This is the front half of a reception robot's lower body cover, seen at close range in a bank lobby and needed 120 times a year. Heights are from the floor and x from the robot's middle plane, in mm: the styled oval has half axes of about 253 at 203 high, 238 at 420, 206 by 200 at 595 and 164 by 153 at 748, where the chest cover starts, and a matching rear cover meets it on the plane through both sides. Four blocks bonded inside its side rims, two to a side, are screwed to the robot's frame and take the rear cover's screws, so it needs no fixing holes of its own. Behind it a laser scanner needs a clear view up to 230 high and 230 to each side; two pairs of 12.6 mm ultrasonic transducers in 15 mm sleeves look out square to the surface at x ±63, height 575, 23 apart vertically; and a receipt slot at x −47 and a card slot at x 50, both 676 high, have flat-backed bezels up to 28 mm high, with spigots 81 and 65 by 11.5 and two screws each at (−18, 9) and (18, −9) from the slot's middle.

A cover over 540 mm tall, at 120 a year, suits vacuum forming: one cheap tool, and ABS with a 3 mm wall once formed. The sheet must start at about 7 mm, because it stretches from the opening's 0.24 m² to 0.53 m² over the oval and the tool's two ends: 7 mm leaves 3.2 mm on average, where 3 mm sheet would leave only 1.4 mm. The half oval opens to the rear, so it draws straight off the tool. It is then routed, drilled and painted.

The slots' bezels have flat backs and the oval does not. I therefore form a flat 145 mm ahead of the middle, from 654 to 700 high, with slopes 24 degrees from level below and 36 above, blended at 10 mm. The router cuts windows of 82 x 12.5 and 66 x 12.5 mm there, 1 mm over the spigots, and the screws get 2.7 mm holes.

For the scanner the lower rim is cut away up to 230 mm, over 460 mm of width, with 12 mm corners. The transducers get 15 mm holes square to the surface. The side rims stop 0.5 mm short of the middle plane and the top rim at 747.5, so each joint to a neighbour can be an even 1 mm seam.

The model, in CadQuery:

```python
"""Front skirt."""

import math
import cadquery as cq

WALL = 3
SONAR_PITCH = 23
SONAR_HOLE = 15
SKIN = ((180, 254, 254, 2), (260, 251, 251, 2), (340, 246, 246, 2), (420, 238, 237, 2), (505, 225, 222, 2.04), (595, 206, 200, 2.1), (665, 187, 179, 2.17),
        (730, 169, 158, 2.25), (790, 152, 140, 2.32), (845, 137, 125, 2.38), (900, 126, 113, 2.4), (960, 122, 106, 2.4), (1020, 127, 106, 2.4), (1080, 139, 110, 2.42),
        (1140, 153, 110, 2.48), (1190, 161, 102, 2.55), (1222, 162, 89, 2.55), (1241, 154, 75, 2.45), (1256, 131, 59, 2.3), (1267, 105, 43, 2.15), (1275, 76, 27, 2), (1280, 46, 13, 2))
SKIRT_Z = 203
WAIST_Z = 748
SEAM = 1
SLIT_TOP, SLIT_HALF = 230, 230
SCOOP_Y, SCOOP_LOW, SCOOP_HIGH, SCOOP_SILL, SCOOP_BROW = 145, 654, 700, 24, 36  # the flat behind the slots, and the slopes under and over it
SLOT_Z = 676
SLOTS = {"receipt": (-47, 91, 28, 72, 3), "card": (50, 74, 24, 56, 2)}  # x, bezel width and height, throat; 58 mm paper, ID-1 card
SLOT_SPIGOT, SLOT_HOLES, SLOT_SCREW_HOLE = (9, 11.5, 9), [(-18, 9), (18, -9)], 2.7  # the spigot's width over the throat, its height and depth
SKIRT_SONAR_X, SKIRT_SONAR_Z = 63, 575
ROUTER_R, BLEND = 3, 10


def distances(points):
    """How far along the line each of its points lies, by their first three numbers."""
    run = [0]
    for a, b in zip(points, points[1:]):
        run.append(run[-1] + math.dist(a[:3], b[:3]))
    return run


def curve(points):
    """400 points on the natural spline through these, whose first three numbers set the spacing."""
    steps = [math.dist(a[:3], b[:3]) for a, b in zip(points, points[1:])]
    bends = [[0] * len(points[0]) for _ in points]
    for _ in range(30):
        for k in range(1, len(points) - 1):
            p, q = steps[k - 1:k + 1]
            bends[k] = [(6 * ((c - b) / q - (b - a) / p) - p * u - q * v) / (2 * (p + q)) for a, b, c, u, v in zip(*points[k - 1:k + 2], bends[k - 1], bends[k + 1])]
    run, out = distances(points), []
    for i in range(400):
        s = run[-1] * i / 399
        k = min(sum(r <= s for r in run), len(steps)) - 1
        t = (s - run[k]) / steps[k]
        out.append([a + (b - a) * t - t * (1 - t) * steps[k] ** 2 * ((2 - t) * u + (1 + t) * v) / 6 for a, b, u, v in zip(points[k], points[k + 1], bends[k], bends[k + 1])])
    return out


ROWS = curve(SKIN)


def point_at(line, value, column):
    """The point of a line at which that column has the value."""
    k = min(max(sum(p[column] <= value for p in line), 1), len(line) - 1)
    t = (value - line[k - 1][column]) / (line[k][column] - line[k - 1][column])
    return [a + (b - a) * t for a, b in zip(line[k - 1], line[k])]


def oval(turn, along, a, b, full):
    """A point of an oval section; full is 2 for an ellipse, and more for a squarer one."""
    c, s = math.cos(turn), math.sin(turn)
    r = (abs(c) ** full + abs(s) ** full) ** (1 / full)
    return a * c / r, b * s / r, along


def meridian(turn, depth):
    """A line along the body, depth under its surface."""
    line, out = [oval(turn, *r) for r in ROWS], []
    for k, (p, r) in enumerate(zip(line, ROWS)):
        u = [b - a for a, b in zip(oval(turn - 0.001, *r), oval(turn + 0.001, *r))]
        v = [b - a for a, b in zip(line[max(k - 1, 0)], line[min(k + 1, len(line) - 1)])]
        normal = [u[i - 2] * v[i - 1] - u[i - 1] * v[i - 2] for i in range(3)]
        out.append([c - depth * n / math.hypot(*normal) for c, n in zip(p, normal)])
    return out


def sculpt(start, end, depth=0, sections=14, spans=16):
    """The front half of the body as a smooth solid along z, depth under the skin."""
    lines = [meridian(math.pi + k * math.pi / spans, depth) for k in range(spans + 1)]
    scale = [(s, p[2]) for s, p in zip(distances(lines[0]), lines[0])]
    first, last = point_at(scale, start, 1)[0], point_at(scale, end, 1)[0]
    wires = []
    for i in range(sections):
        level = point_at(scale, first + (last - first) * i / (sections - 1), 0)[1]
        points = [cq.Vector(*point_at(line, level, 2)) for line in lines]
        step = cq.Vector(0, points[1].y, 0)
        rim = cq.Edge.makeSpline(points, tangents=[step, step * -1], parameters=list(range(len(points))), scale=False)
        wires.append(cq.Wire.assembleEdges([rim, cq.Edge.makeLine(points[-1], points[0])]))
    return cq.Workplane(obj=cq.Solid.makeLoft(wires))


def on_surface(along, x):
    """A plane on the front of the skin at this height and x; its normal points outward and its x is level."""
    def point(turn):
        return cq.Vector(*point_at(meridian(turn, 0), along, 2))
    low, high = math.pi, math.tau
    row = point_at(ROWS, along, 0)
    for _ in range(30):
        middle = (low + high) / 2
        low, high = (middle, high) if oval(middle, *row)[0] < x else (low, middle)
    across = point(low + 0.01) - point(low - 0.01)
    up = cq.Vector(*oval(low, *point_at(ROWS, along + 1, 0))) - cq.Vector(*oval(low, *point_at(ROWS, along - 1, 0)))
    normal = across.cross(up).normalized()
    return cq.Plane(point(low), cq.Vector(0, 0, 1).cross(normal), normal)


def scoop(depth):
    """What the flat behind the slots takes away, with a slope at each end."""
    reach, k = 70, [depth * math.tan(math.radians(90 - a) / 2) for a in (SCOOP_SILL, SCOOP_BROW)]
    low, high = SCOOP_LOW - k[0], SCOOP_HIGH + k[1]
    flat = depth - SCOOP_Y
    points = [(flat - reach, low - reach * math.tan(math.radians(SCOOP_SILL))), (flat, low), (flat, high), (flat - reach, high + reach * math.tan(math.radians(SCOOP_BROW)))]
    return (
        cq.Workplane("YZ")
        .polyline(points).close()
        .extrude(300, both=True)
        .edges("|X").edges(">Y").fillet(5 + depth)
    )


def creases(body):
    """The edges in which flats and hollows meet the skin."""
    skin = body.faces("%BSPLINE").sort(lambda face: face.Area())[-1]
    return skin.edges().filter(lambda edge: abs(edge.positionAt(0.5).y) > 2 and abs(edge.positionAt(0.25).z - edge.positionAt(0).z) > 0.001)


def skirt_body(depth=0, over=0):
    """The front half of the skirt as a solid, depth under the skin. It runs over its ends by so much."""
    body = sculpt(SKIRT_Z - over, WAIST_Z - SEAM / 2 + over, depth).cut(scoop(depth))
    return creases(body).fillet(BLEND - depth)


def window(width, height, x=0, z=0, radius=ROUTER_R):
    return cq.Workplane("XZ").center(x, z).rect(width, height).extrude(300).edges("|Y").fillet(radius)


shell = skirt_body().cut(skirt_body(WALL, 1))

# trims the rim back from the middle plane
shell = shell.cut(cq.Workplane("XY").box(600, SEAM, 2000))

shell = shell.cut(window(2 * SLIT_HALF, 2 * (SLIT_TOP - SKIRT_Z), 0, SKIRT_Z, 12))
for x, _, _, throat, _ in SLOTS.values():
    shell = shell.cut(window(throat + SLOT_SPIGOT[0] + 1, SLOT_SPIGOT[1] + 1, x, SLOT_Z))

for x in (-SKIRT_SONAR_X, SKIRT_SONAR_X):
    shell = shell.cut(
        cq.Workplane(on_surface(SKIRT_SONAR_Z, x))
        .pushPoints([(0, -SONAR_PITCH / 2), (0, SONAR_PITCH / 2)])
        .circle(SONAR_HOLE / 2)
        .extrude(10, both=True)
    )

slot_screws = [(slot[0] + u, v) for slot in SLOTS.values() for u, v in SLOT_HOLES]
shell = shell.cut(
    cq.Workplane("XZ", origin=(0, -SCOOP_Y, SLOT_Z))
    .pushPoints(slot_screws)
    .circle(SLOT_SCREW_HOLE / 2)
    .extrude(10, both=True)
)

result = shell
```
